Each front wheel of our mower is plastic, but a steel shaft drives it with up to 6 N m, forward and back. We want a core between them, round which the wheel is moulded. With two wheels a mower, that makes 60,000 a year.

From the core's inner end, along the shaft:

- The shaft is 12 mm in diameter. From 0 to 22 mm it has two flats, 10 mm across, and it ends at 22 mm with an M6 thread in its end.
- The wheel's plastic reaches from 0 to 26 mm, and its hub is 28 mm in diameter at the narrowest. Some of that must remain as plastic wall.
- An M6 bolt with a 12 mm washer comes from the outer end and holds the wheel on.

The wheel carries about 40 N on level ground. The place is wet and sees fertiliser, and the wheel must come off again for service.

On the flats, 6 N m acts on a lever of about 2 mm, which gives roughly 20 MPa on average and twice that at the edges. Plastic would wear loose under that as the drive reverses; steel does not. At 60,000 a year, pressing and sintering steel powder gives the flatted bore without cutting. Zinc plating protects it, once resin has sealed its pores: left open, they would soak up the plating bath and rust from within.

The bore is 12.06 mm with flats 10.06 mm apart, and a cone at its mouth guides the shaft in. It ends at 22 mm on a 4 mm floor with a 6.6 mm hole. The bolt clamps this floor against the shaft's end, steel on steel, so the clamping force cannot relax through plastic.

Outside, a hexagon 21 mm across flats and 20 mm long passes the torque on at about 2 MPa. It stands between two round ends, 18 mm in diameter and 3 mm long. The plastic flows over both shoulders and cannot slide off either way. All steps lie along one axis, as the press needs.

The model, in FreeCAD:

```python
"""Wheel hub. The wheel is moulded round it. The shaft's flats drive it, and the bolt clamps its floor on the shaft's end.

z = 0 is the wheel's mid-plane and z points outward; the core's inner end, from which the brief measures, is at z = -14.
"""

import math
import FreeCAD as App
import Part
from FreeCAD import Vector

WALL = 3.0
RIM_WEB = 9
HUB_END = -14
SHAFT_D, SHAFT_FLATS = 12, 10
WHEEL_HUB, HUB_NECK, HUB_HOLE = (21, 18), 3, 6.6  # steel hub: across its hexagon, diameter and length of its round ends, bolt hole


def polar(radius, degrees):
    return radius * math.cos(math.radians(degrees)), radius * math.sin(math.radians(degrees))


def rod(diameter, start, end, taper=0.0):
    """A cylinder, or a cone whose radius changes by taper for each millimetre from start toward end."""
    radius, length, base = diameter / 2, end - start, Vector(0, 0, start)
    if taper:
        return Part.makeCone(radius, radius + taper * length, length, base)
    return Part.makeCylinder(radius, length, base)


def hub_hexagon(z0, z1):
    points = [Vector(*polar(WHEEL_HUB[0] / math.sqrt(3), 60 * k), z0) for k in range(6)]
    prism = Part.Face(Part.makePolygon(points + points[:1])).extrude(Vector(0, 0, z1 - z0))
    return prism.makeFillet(1, [e for e in prism.Edges if e.BoundBox.ZLength > 1])


def hub_body():
    """The outside of the wheel's hub: a hexagon between two round ends."""
    back = RIM_WEB + WALL
    return hub_hexagon(HUB_END + HUB_NECK, back - HUB_NECK).fuse(rod(WHEEL_HUB[1], HUB_END, back)).removeSplitter()


def hub_socket():
    return flatted(SHAFT_D + 0.06, SHAFT_FLATS + 0.06, HUB_END, RIM_WEB - 1)


def flatted(diameter, across, z0, z1):
    """A round with two flats."""
    return rod(diameter, z0, z1).common(Part.makeBox(across, 2 * diameter, z1 - z0, Vector(-across / 2, -diameter, z0)))


hub = hub_body()
for tool in (hub_socket(), rod(HUB_HOLE, 0, RIM_WEB + WALL), rod(SHAFT_D + 1.2, HUB_END, HUB_END + 1.6, taper=-1)):
    hub = hub.cut(tool)

result = hub.removeSplitter()
Part.show(result)
```
